- Bulkhead at either end of a drone's cargo bay; one shape for both ends.
- Datum: hull's middle plane (y) and the ground (z).
- Deck underside at z = 215.5, bay floor underside at 47, hull sides at y = ±165.
- Two rails, 15 mm square, end in it at (±120, 39.5). Each end brings 38 N in a 3 g landing.
- M3 screws: posts (±152.5; 80 and 180); electronics case (±39; 131 and 179).
- Tapping screws of 2.9 mm, which pass through it: shell tabs (±117 and ±133; 60.4); aerial bracket (±78 and ±92; 209); sensor shelf (±12; 96).
- Door pins of 4 mm at (±169.5, 199), each clamped to it with 80 N.
- A separate mesh keeps mail in, so openings are allowed. Keep it light.
- Damp air. 80 a year.

The loads are small and spread over many points, so a light, flat plate does the job: 3 mm phenolic laminate, routed with all its holes in one set-up. A rail end bears on it with only 38 / (15 x 3) = 0.8 MPa.

The plate fills the hull's width between floor and deck. Two lobes hang below the floor line to surround the rails, with about 6 mm of material below each 15.2 mm opening and more beside it. The door pins lie 4.5 mm outside the hull, so two ears reach out to y = ±174 to hold them.

Weight comes out through two windows of 94 x 130 mm, one of 60 x 84 mm and one of 80 x 24 mm. What remains follows the fixings: 19 mm strips at the sides for the posts and 22 mm strips beside the centre for the electronics case.

Both ends get the full hole pattern, so there is one program and one spare.

The part in CadQuery (millimetres):

```python
"""Bay former. Drawn flat: x across the hull, y the height. Two lobes carry the floor rails, two ears the door pins."""

import cadquery as cq

ARM_Z = 235
M3_CLEAR = 3.2
CLAMP_H = 36
PLATE_T = 1.5
DECK_UNDER = ARM_Z - CLAMP_H / 2 - PLATE_T
HALF_W = 165
FORMER_T = 3
WINDOW_R = 8
HULL_BELLY = 48.4
TAB_HOLE = 12
LOWER_TAB_Y = 125
BELLY_TAB_SCREW = 8
FLOOR_Z = 47
POST_Y = 152.5
POST_SCREWS = (80, 180)
RAIL = 15
RAIL_Y = 120
RAIL_Z = FLOOR_Z - RAIL / 2
HINGE_Y = 169.5
HINGE_Z = 199
HINGE_R = 4
HINGE_PIN_D = 4
AERIAL_Y = 85
AERIAL_SCREW = 7
AERIAL_SCREW_Z = 209
CASE_Z = 155
CASE_SCREWS = (39, 24)
SHELF_SCREW = (12, 96)


def four(x, y):
    return [(x, y), (-x, y), (-x, -y), (x, -y)]


def two(x, y):
    return [(x, y), (-x, y)]


def windows(places, length, width, r=WINDOW_R):
    return cq.Workplane("XY").pushPoints(places).rect(length, width).extrude(FORMER_T).edges("|Z").fillet(r)


CASE_HOLES = [(y, CASE_Z + z) for y, z in four(*CASE_SCREWS)]
BELLY_TAB_HOLES = [(s * LOWER_TAB_Y + t * BELLY_TAB_SCREW, HULL_BELLY + TAB_HOLE) for s in (1, -1) for t in (1, -1)]
AERIAL_HOLES = [(s * AERIAL_Y + t * AERIAL_SCREW, AERIAL_SCREW_Z) for s in (-1, 1) for t in (1, -1)]

ear, lobe = HINGE_Y + HINGE_R + 0.5, RAIL / 2 + 6
half = [(RAIL_Y - lobe - 16, FLOOR_Z), (RAIL_Y - lobe, RAIL_Z - lobe), (RAIL_Y + lobe, RAIL_Z - lobe), (RAIL_Y + lobe + 14, FLOOR_Z), (HALF_W, FLOOR_Z),
        (HALF_W, HINGE_Z - 10), (ear, HINGE_Z - 5), (ear, HINGE_Z + 5), (HALF_W - 1, HINGE_Z + 5), (HALF_W - 1, DECK_UNDER)]

result = (
    cq.Workplane("XY")
    .polyline(half + [(-x, y) for x, y in half[::-1]]).close()
    .extrude(FORMER_T)
    .edges("|Z").fillet(2)
    .cut(windows(two(99, 136), 94, 130))
    .cut(windows([(0, CASE_Z + 3)], 60, 84))
    .cut(windows([(0, 72)], 80, 24))
    .cut(windows(two(RAIL_Y, RAIL_Z), RAIL + 0.2, RAIL + 0.2, 2))
    .faces(">Z").workplane(origin=(0, 0, 0))
    .pushPoints([at for z in POST_SCREWS for at in two(POST_Y, z)] + BELLY_TAB_HOLES + AERIAL_HOLES + CASE_HOLES + two(*SHELF_SCREW))
    .hole(M3_CLEAR)
    .pushPoints(two(HINGE_Y, HINGE_Z))
    .hole(HINGE_PIN_D + 0.1)
)
```
